- Locks an adapter that hangs on a flat bar's top edge, by catching the bar's lower edge.
- Datum: the bar's seat plane and top edge; the bar rests 0.2 mm behind the plane.
- Bars: 12, 15, 20, 25 and 30 mm wide. Lift before it catches: 1.5 mm at most. Upward shove: 100 N.
- Pivot: notches for a 5 mm axle, 65 mm below the edge and 12.6 mm in front of the plane, in cheeks 2.2 to 4.6 mm either side of the centreline.
- Slot towards the bar: 5.4 mm wide, 10.6 to 47 mm below the edge. The cover above the slot has its underside 3.1 mm in front of the plane and can be the stop.
- Cover below the slot: its underside is 4.6 mm in front of the plane down to 57.2 mm below the edge, 10.1 mm from there to 76 mm, where it keeps the axle in its notches, and 13.6 mm beyond.
- Spring: 5 mm coil, 33 mm below the edge, foot 22.5 mm in front, pushing backwards.
- Release: a wedge on a floor 23 mm in front, below the pivot, lifts whatever it meets over a hump 5.6 mm above the floor and parks it at 5.2 mm.
- Pressing on the bar must push it in.
- 20,000 a year.

Five widths with little lift need five catches, and a swinging pawl can carry them as a staircase. The spring raises it until one tread meets the bar's front, and the next riser then stands below the bar's lower edge. Each riser overlaps its bar by 1.8 mm. Lift is 0.7 to 0.9 mm over the five widths.

The risers lean up to 10 degrees away from the bar, so its corner bears at a riser's root and not over the full 1.8 mm. The body is 4 mm thick; at 100 MPa, about what the plastic bears, 100 / (4 × 100) = 0.25 mm of height carries the 100 N, for a dent of 0.25 × tan 10° = 0.04 mm. The shove acts about 13 mm behind the axle's level and turns the latch further in. The lean shortens its lever, most of all for 15 mm bars, whose riser is 49.3 mm above the axle: 12.8 × cos 10° − 49.3 × sin 10° = 4.0 mm is left.

A toe under the slot's cover limits the upward swing, which sets the latch for 12 mm bars. Two guides 5.0 mm wide keep the latch upright in the 5.4 mm slot, and a peg in a pocket locates the spring.

The tail reaches 18.4 mm beyond the axle and ends in a 1.4 mm radius. The parked wedge holds it 4.2 mm up, which swings the steps down 13.5 degrees; they clear the bar at 12. The hump takes them to 14.9 on the way.

It is moulded in PA6-GF30 with its axle in one piece, parted in the middle of its thickness.

The model, in build123d:

```python
"""Latch. One step rises behind the free edge of each bar width; the bar's push draws it further in.

It lies with its rear upward: Z counts backward from the bar's seat plane, so "down" here is forward.
Y points to the adapter's top end, from a zero 1 mm above the bar's top edge.
"""

from itertools import accumulate
from math import copysign, degrees, radians, tan
from build123d import *

DRAFT = 0.5
WALL = 1.6
PLAY = 0.2
BAR_PITCH = 60
BAR_WIDTHS = (12, 15, 20, 25, 30)
LANE_Z = -3
SHALLOW_GROOVE_Z = -8.5
ROOF_Z = LANE_Z - WALL
CROSS_T = 1.8
STOP_Y = -1
FRONT_Z = -25
FLOOR_T = 2
FLOOR_Z = FRONT_Z + FLOOR_T
FLOAT = 0.5
LATCH_W = 4
LATCH_SLOT_W = 5.4
LATCH_SLOT_Y = (-48, -11.6)
LATCH_BOX_Y = (-52.2, -7.3)
LATCH_STEP, LATCH_PEAK_L, LATCH_BACK_Y, LATCH_LOW_Z = 1.8, 2, -39.7, -1.5
LIP_Z = LATCH_LOW_Z - WALL
LATCH_TOE_Y, LATCH_CHIN_Z, LATCH_BELLY_Z, GUIDES_Y, BAR_GAP, STEP_LEAN = -10.5, -7.5, -20.5, (-43, -17), 0.5, 10
AXLE_D, AXLE_Y, TAIL_Y, TAIL_Z, TAIL_R, TAIL_BACK = 5, -66, -83, -20.6, 1.4, ((-75, -16.4), (-81, -17.9))
AXLE_Z = SHALLOW_GROOVE_Z - WALL - AXLE_D / 2
CHEEK_X = (2.2, 4.6)
SPRING_Y = -34
SPRING_TOP = -4.5
SPRING_D = 5
PEG_D = 3.6
PEG_L = 4
STEP_SWINGS = [0, *accumulate(degrees(LATCH_STEP / (STOP_Y - width - BAR_GAP - AXLE_Y)) for width in BAR_WIDTHS)]
LATCH_SWING = 15


def span(size, centre=0):
    return centre - size / 2, centre + size / 2


def drafted(sketch, z, at, plane=Plane.XY, angle=DRAFT):
    """A sketch extruded from z[0] to z[1] with draft; it has its size at the height 'at'."""
    with BuildPart() as body:
        extrude(plane.offset(z[0]) * sketch, z[1] - z[0], dir=plane.z_dir)
        draft(body.faces() - body.faces().filter_by(plane), plane.offset(at), copysign(angle, z[1] - z[0]))
    return body.part


def post(d, z, round_off=0):
    """A round boss or cored hole."""
    with BuildSketch() as plan:
        Circle(d / 2)
    with BuildPart() as body:
        add(drafted(plan.sketch, z, z[0]))
        if round_off:
            fillet(body.edges().sort_by(Axis.Z)[-1], round_off)
    return body.part


def plate(profile, thickness):
    """A side profile, drafted both ways from a parting line in its middle."""
    return [drafted(profile, (0, x), 0, Plane.YZ) for x in span(thickness)]


def swung(y, z, angle):
    """Where a point of the latch goes as its nose swings down."""
    axle = Vector(AXLE_Y, AXLE_Z)
    return axle + (Vector(y, z) - axle).rotate(Axis.Z, -angle)


edges, seat = [STOP_Y - width - BAR_GAP for width in BAR_WIDTHS], SPRING_D / 2 + FLOAT
corners = [swung(y, PLAY, -angle) for y, angle in zip(edges, STEP_SWINGS[1:])]
stairs = [corner - Vector(0, drop).rotate(Axis.Z, angle + STEP_LEAN) for corner, angle in zip(corners, STEP_SWINGS) for drop in (LATCH_STEP, 0)]
peak, low_end, neck_top = swung(edges[-1] - LATCH_PEAK_L, PLAY, -STEP_SWINGS[-1]), LATCH_SLOT_Y[0] + FLOAT, AXLE_Z + AXLE_D / 2 - PLAY
with BuildSketch() as profile:
    Polygon((LATCH_TOE_Y, LATCH_CHIN_Z), (LATCH_TOE_Y, LIP_Z), (stairs[0].X, LIP_Z), *stairs[1:], peak,
            (LATCH_BACK_Y, peak.Y - LATCH_STEP), (LATCH_BACK_Y, LATCH_LOW_Z), (low_end, LATCH_LOW_Z), (low_end, ROOF_Z - FLOAT),
            (LATCH_BOX_Y[0], ROOF_Z - FLOAT), (CROSS_T + FLOAT - BAR_PITCH, neck_top), (AXLE_Y, neck_top), *TAIL_BACK,
            (TAIL_Y - 1, TAIL_Z), (AXLE_Y + AXLE_D, LATCH_BELLY_Z), align=None)
    with Locations((TAIL_Y, TAIL_Z)):
        Circle(TAIL_R)
    with Locations((SPRING_Y, SPRING_TOP)):
        Polygon((-seat, 0), (-seat - FLOAT, FLOOR_Z), (seat - FLOOR_Z * tan(radians(LATCH_SWING)), FLOOR_Z), (seat, 0), align=None, mode=Mode.SUBTRACT)
with BuildSketch() as guide, Locations((0, LATCH_CHIN_Z)):
    Rectangle(WALL, LATCH_LOW_Z - LATCH_CHIN_Z, align=(Align.CENTER, Align.MIN))
with BuildSketch() as axle, Locations((AXLE_Y, AXLE_Z)):
    Circle(AXLE_D / 2)
with BuildPart() as latch:
    add([*plate(profile.sketch, LATCH_W), *plate(axle.sketch, 2 * CHEEK_X[1])])
    with Locations(*[(0, y) for y in GUIDES_Y]):
        add(plate(guide.sketch, LATCH_SLOT_W - 2 * PLAY))
    with Locations((0, SPRING_Y)):
        add(post(PEG_D, (0, SPRING_TOP - PEG_L)))

result = latch.part
```
